Two facing jaws of a bag gripper each carry a row of six fingers that reach under a 50 kg bag; design that finger, of which 2,400 are needed a year. It passes through two parallel bars, each 19 mm thick with a 13 mm hole; taking the upper bar's centre as datum, the lower bar's centre is 96 mm down the finger's axis and the bag's underside meets that axis at 207 mm, and the finger is to be held endways at the upper bar only, with a few millimetres of height adjustment. When the jaws are shut, this axis leans 16 degrees, its lower end inward, the two rows' axes are 431 mm apart at the bag's underside, and the supporting part must then lie level or rise slightly, reach at least 130 mm inward and leave 100 mm or more between opposite tips, while bearing 260 N downward midway along it (twice the bag's weight and a 590 N press, on half the fingers) amid abrasive, damp dust.

One bent rod does the whole job: a straight shank through both bars and a toe under the bag, with no weld to crack or catch the bag. I choose 304 stainless, because dust and bags would soon rub off paint or plating.

The load sets the diameter. The shank is worst loaded just under the lower bar, where its lean brings the lever of the toe's middle to 102 mm: 260 N x 102 mm gives 27 N m. A 12.7 mm rod has a section modulus of 201 mm³, so it sees about 130 MPa, against a yield of some 205. It also passes the 13 mm holes.

The toe is 145 mm long from the knee's corner, which leaves about 137 mm between opposite tips. The rod bends by 76 degrees: with the shank leaning 16, the toe rises by 2 and keeps the bag from sliding off. The bend's centreline radius is 25 mm, about twice the diameter.

The top 56 mm is cut to M12, centred on the upper bar. A nut on each side clamps the finger there and leaves about 7 mm of adjustment either way. Both ends are chamfered by 1 mm.

The part in CadQuery (millimetres):

```python
"""Finger. It hangs from its threaded end, and its toe points to -y.

The origin is the top of the threaded end, 28 mm above the upper bar's centre. FINGER_TOP and FINGER_KNEE
are counted down the shank from the level of the jaw's pivot, 72 mm above that centre.
"""

import math
import cadquery as cq

FINGER_D = 12.7
FINGER_TOP = 44
FINGER_KNEE = 286
FINGER_TOE = 145
FINGER_BEND = 76
FINGER_R = 25
FINGER_THREAD = 56
FINGER_TANGENT = FINGER_R * math.tan(math.radians(FINGER_BEND / 2))
FINGER_SHANK, FINGER_TIP = FINGER_KNEE - FINGER_TOP - FINGER_TANGENT, FINGER_TOE - FINGER_TANGENT


def make_ring(inside, outside, t):
    """A ring that stands on z = 0; cut away from the rod's end, it leaves the thread's diameter."""
    return cq.Workplane("XY").circle(outside / 2).circle(inside / 2).extrude(t)


def knee(angle):
    """The point of the knee's arc that lies the given angle past the shank."""
    a = math.radians(angle)
    return (FINGER_R * (math.cos(a) - 1), -FINGER_SHANK - FINGER_R * math.sin(a))


path = (
    cq.Workplane("YZ")
    .lineTo(0, -FINGER_SHANK)
    .threePointArc(knee(FINGER_BEND / 2), knee(FINGER_BEND))
    .polarLine(FINGER_TIP, -90 - FINGER_BEND)
)

finger = (
    cq.Workplane("XY")
    .circle(FINGER_D / 2)
    .sweep(path)
    .cut(make_ring(12, 14, FINGER_THREAD).translate((0, 0, -FINGER_THREAD)))  # M12
    .faces(">Z or <Y")
    .edges()
    .chamfer(1)
)

result = finger
```
